Lower half of the housing for a drone's lithium battery. Datum: its centre in plan, z = 0 at the underside.

Inside: a cell block, 141 × 240 × 167 high with its tab plate, 10.2 kg, centred at x 14.5. It stands on the floor and rises into the lid, which meets your part at z 120, with 3.5 mm screws from below at x ±55, y ±133.

Outside: guides near the corners leave 182.8 × 252.8 at z 120; between x −74 and 74 the tray is 282 wide there. M6 thumb screws come up through the tray's floor at x −73, y ±85, many times a week.

A fixed socket, 72 wide, stands between x −100 and −65 and up to z 99; the battery drops over it. Its plug, 18 × 56, points down at x −76 from a surface at z 107.

At full thrust the contents weigh about 300 N. Rain, and cells that may burn. 360 a year.

Cells call for a flame-retardant, insulating box, and 360 a year repay a mould. So the case is moulded in PC-ABS V0, with 2.5 mm walls.

At the rim it is 182 by 252 mm, 0.4 mm inside the guides, and it tapers by 1 degree to the floor so that it leaves the mould. At the floor that still leaves about 1.4 mm beside the cell block on three sides. The inside edges at the floor have a radius of 1.25 mm and the outside ones 3.75 mm, which keeps the wall even.

A niche, 96 mm wide at its mouth and open below, lets the case drop over the socket. It narrows upward with the draft, so its inner wall clears the socket by 1.3 mm at the socket's top, and its roof has the plug's opening, 18.2 by 56.2 mm.

Thumb screws would soon wear threads in plastic, so two 15 mm bosses have 8 mm holes for brass M6 inserts. A tongue on the rim, 1.2 by 2 mm, enters the lid against rain. Four ears take the lid's screws.

A burning cell gives off tens of litres of gas within seconds, which would burst a closed case or throw off the lid. So the end wall on the socket's side has two 20 mm holes, at y ±105 and z 23, where the tray's wall has windows. They lie across the mould's draw, and are drilled afterwards. Each is closed against rain by a breathing membrane that gives way at 5 kPa. It is stuck on from inside, as the guides reach in to y ±112 and would rub it off the outside.

The model, in CadQuery:

```python
"""Pack case. The brief's datum lies at x = 478, y = 0, z = -115 here."""

import math
import cadquery as cq

PACK_X = 478
PACK_L = 182
PACK_W = 252
PACK_BOTTOM = -115
PACK_SEAM = 5
PACK_WALL = 2.5
PACK_CORNER = 6
PACK_DRAFT = 1
PACK_LIP = (1.2, 2)
PACK_FILLET = PACK_WALL / 2  # in the case's inside corners; the edges behind them have one wall more
PACK_EARS = [(x, y) for x in (423, 533) for y in (-133, 133)]
NICHE_X, NICHE_W, NICHE_TOP = 416, 96, -8
PACK_LOCKS, INSERT_HOLE, INSERT_L = [(405, -85), (405, 85)], 8, 12.7  # M6 heat-set inserts
PLUG_X = 402
PLUG_SIZE = (18, 56)
VENT_D, VENTS = 20, [(-105, -92), (105, -92)]  # y and z of the holes for a burning cell's gas, each closed from inside by a membrane that gives way


def rounded_rect(x, z, length, width, radius):
    """A rounded rectangle about (x, 0) at height z, ready to extrude."""
    sketch = cq.Sketch().rect(length, width).vertices().fillet(radius)
    return cq.Workplane("XY", origin=(x, 0, z)).placeSketch(sketch)


def pack_outline(inset):
    """The pack's outline at its seam, set in all round."""
    return rounded_rect(PACK_X, PACK_SEAM, PACK_L - 2 * inset, PACK_W - 2 * inset, PACK_CORNER + 2 - inset)


def pack_block(inset, z):
    """The pack's outside from its seam to z, drafted, and set in all round."""
    return pack_outline(inset).extrude(z - PACK_SEAM, taper=PACK_DRAFT)


def pack_tub(inset):
    """The case as a solid, with the niche for the socket, rounded everywhere below its rim."""
    niche = (
        rounded_rect(NICHE_X - 40, PACK_BOTTOM, 80 + 2 * inset, NICHE_W + 2 * inset, 6 + inset)
        .extrude(NICHE_TOP + inset - PACK_BOTTOM, taper=PACK_DRAFT)
        .faces(">Z")
        .edges()
        .fillet(PACK_FILLET + inset)
    )
    tub = pack_block(inset, PACK_BOTTOM + inset).cut(niche)
    mouth = tub.faces("<X").edges().filter(
        lambda edge: abs(edge.Center().y) < NICHE_W and edge.Center().z < PACK_SEAM - 1
    )
    return tub.faces("<Z").edges().add(mouth).fillet(PACK_FILLET + PACK_WALL - inset)


def pack_ears(height, web):
    seam = cq.Workplane("XY", origin=(0, 0, PACK_SEAM))
    ears = seam.pushPoints(PACK_EARS).circle(3.7).extrude(height, taper=PACK_DRAFT)
    webs = (
        seam.pushPoints([(x, math.copysign(PACK_W / 2 + 1.5, y)) for x, y in PACK_EARS])
        .rect(web, 6)
        .extrude(height, taper=PACK_DRAFT)
    )
    return ears.union(webs)


def pack_lip(play):
    """The tongue on the case's rim, or with play its rebate in the lid."""
    height = PACK_LIP[1] + play
    outside = pack_outline(PACK_WALL - PACK_LIP[0] - play).extrude(height)
    return outside.cut(pack_outline(PACK_WALL + play).extrude(height))


case = pack_tub(0).union(pack_ears(-4, 6)).cut(pack_tub(PACK_WALL)).union(pack_lip(0))

boss = cq.Solid.makeCone(7.5, 7.2, INSERT_L + PACK_WALL)
bosses = (
    cq.Workplane("XY", origin=(0, 0, PACK_BOTTOM + 1))
    .pushPoints(PACK_LOCKS)
    .eachpoint(lambda loc: boss.moved(loc), useLocalCoordinates=True)
)
case = case.union(bosses)

# The bosses' roots are the only full circles on the floor
case = (
    case.edges()
    .filter(lambda edge: edge.IsClosed() and abs(edge.Center().z - PACK_BOTTOM - PACK_WALL) < 0.01)
    .fillet(PACK_FILLET)
)

inserts = (
    cq.Workplane("XY", origin=(0, 0, PACK_BOTTOM))
    .pushPoints(PACK_LOCKS)
    .circle(INSERT_HOLE / 2)
    .extrude(INSERT_L + 1)
)
ear_holes = cq.Workplane("XY", origin=(0, 0, PACK_SEAM)).pushPoints(PACK_EARS).circle(4 / 2).extrude(-4)
vents = (
    cq.Workplane("YZ", origin=(PACK_X - PACK_L / 2, 0, 0))
    .pushPoints(VENTS)
    .circle(VENT_D / 2)
    .extrude(2 * PACK_WALL)  # deep enough for the wall's lean
)
plug = (
    cq.Workplane("XY", origin=(PLUG_X, 0, NICHE_TOP))
    .rect(PLUG_SIZE[0] + 0.2, PLUG_SIZE[1] + 0.2)
    .extrude(PACK_WALL)
)

result = case.cut(inserts).cut(ear_holes).cut(vents).cut(plug)
```
